Inside a hollow instrument arm, a block at each end of the head's travel stops the head and carries the arm's cover. The same block is wanted at both places, so 600 a year.

The arm is an aluminium channel, open downward, 41 mm wide inside. Sizes are x from its centre line and depth below the web's underside.

- Screws through the web: M3 at x ±15.5.
- Cover: one M3 from below at x -15.5, on a standoff whose top is 18.5 deep.
- A belt loop passes through: x -8.5 to 5.5, 10 to 16 deep.
- Three 1.2 mm cores pass side by side directly under the web at x -8.5.
- A glued rubber buffer, 8 in diameter, at x 15, 13.5 deep, takes 22 N from the head.
- At the front end two M3 screws at x ±15, 4.1 deep, push on the block to tension the belt. The idler's mount comes to 4 mm from the block's screw line. Its wheel, 18 in diameter about x -1.5 and 8.75 to 17.25 deep, then reaches that line.

The block must fill the channel from web to cover and still let a belt and a lead through. I make it a small bridge, 40.2 mm wide, 18.5 high and 8 thick, milled from aluminium bar and anodised. It has 0.4 mm of play a side in the channel. Half of the 8 mm is just what the idler's mount leaves in front of the screw line.

A notch 19.4 wide and 11 high, open at the bottom, clears the belt by at least 1.2 mm at the sides and 2.5 above. With the belt slack, the idler's wheel stands 4 mm into this notch, 0.7 mm from its side and 1.25 from its top. The legs beside it are 10.4 mm wide, enough for the 8 mm buffer. The tensioning screws press higher up, on the 2.5 mm of wall in front of the fixing threads.

A second notch at the top, 5 x 3 mm, passes the three cores. The threads are 7.5 mm deep. On the left, one comes from above and one from below on the same axis, which saves a separate fixing point for the cover.

The model, in CadQuery:

```python
"""End block, about the middle of its underside, which lies 18.5 below the web; z points up to the web."""

import cadquery as cq

THREAD_PITCH = {3: 0.5, 4: 0.7, 5: 0.8}
M3_DEEP = 7.5
CORE_PAST = 2
ARM_Z = (148, 182)
BEAM_WALL = 2
BEAM_TOP = 174.5
WEB_Z = BEAM_TOP - BEAM_WALL
BLOCK = (40.2, 8)
BLOCK_SCREW_X = 15.5
COVER_STANDOFF = (5.4, 3.2, 6)
BLOCK_LOW = ARM_Z[0] + COVER_STANDOFF[2]
BELT_NOTCH, LEAD_NOTCH, LEAD_NOTCH_X = (19.4, 11), (5, 3), -8.5


def block(x, z, wide, high):
    """A box as deep as the block, with the middle of its underside at x, z."""
    return cq.Workplane("XY", origin=(x, 0, z)).box(wide, BLOCK[1], high, centered=(True, True, False))


def tapped(d, depth, z, places, way):
    """Tapped holes from the level z, upwards (way 1) or downwards (-1); the core holes run deeper, and the two on the left meet."""
    return (
        cq.Workplane("XY", origin=(0, 0, z))
        .pushPoints(places)
        .circle(d / 2)
        .extrude(way * depth)
        .pushPoints(places)
        .circle((d - THREAD_PITCH[d]) / 2)
        .extrude(way * (depth + CORE_PAST))
    )


high, screws = WEB_Z - BLOCK_LOW, [(-BLOCK_SCREW_X, 0), (BLOCK_SCREW_X, 0)]
result = (
    block(0, 0, BLOCK[0], high)
    .cut(block(0, 0, *BELT_NOTCH))
    .cut(block(LEAD_NOTCH_X, high - LEAD_NOTCH[1], *LEAD_NOTCH))
    .cut(tapped(3, M3_DEEP, high, screws, -1))
    .cut(tapped(3, M3_DEEP, 0, screws[:1], 1))
)
```
